Three cables run side by side up the crane's boom and must not creep as the arm swings. The clip holds them against a flat painted face.

Across the clip, from its middle:
- power cable, 13 mm, at +9.5
- camera cable, 7 mm, at −1
- signal cable, 11 mm, at −10.5

The face has M4 threads at ±23 mm; on the boom it is sheet only 4 mm thick. The boom's edge is 40 mm from the clip's middle on one side. Beyond the last clip the cables hang in loops that tug with every move, but their sheaths mustn't be crushed. Indoors, black. Fifteen a year.

Three different cables in one clip need three different depths, or the thickest takes all the grip and the thinnest slides. So this is a bridge with a stepped channel: each step is 0.5 mm wider than its cable and 0.5 mm shallower. Screwed down, every sheath is squeezed by the same half millimetre, and the feet, meeting the face, stop it going further.

Bought clips would hold each cable separately. A mould for fifteen pieces a year isn't worth making, so it is printed in black PA12.

The body is 58 × 14 × 16 mm. That leaves a 3.5 mm roof over the power cable and solid feet, 12.7 mm wide, round the 4.5 mm screw holes. It stays 11 mm inside the boom's edge. M4 × 20 screws reach 4 mm past the feet, the full thickness of the sheet.

The part in CadQuery (millimetres):

```python
"""Cable clip."""

import cadquery as cq

CLEAR = {3: 3.4, 4: 4.5, 5: 5.5, 6: 6.6, 8: 9, 10: 11, 12: 13.5}
CLIP_L, CLIP_W, CLIP_H, CLIP_SCREW, CLIP_GRIP = 58, 14, 16, 23, 0.5
HARNESS = (13, 11, 7)
LANES = (9.5, -10.5, -1)

CLIP_SCREWS = [(0, -CLIP_SCREW), (0, CLIP_SCREW)]
STANDING = (True, True, False)


def clip_bridge(high, leads):
    """Squeezes each cable's sheath against the face that it is screwed to."""
    bridge = (
        cq.Workplane("XY")
        .box(CLIP_W, CLIP_L, high, centered=STANDING)
        .edges("|Z")
        .fillet(3)
    )
    for d, lane in leads:
        bridge = bridge.cut(
            cq.Workplane("XY", origin=(0, lane, 0))
            .box(2 * CLIP_W, d + 0.5, d - CLIP_GRIP, centered=STANDING)
        )
    return (
        bridge.faces(">Z")
        .workplane(origin=(0, 0, 0))
        .pushPoints(CLIP_SCREWS)
        .hole(CLEAR[4])
    )


result = clip_bridge(CLIP_H, zip(HARNESS, LANES))
```
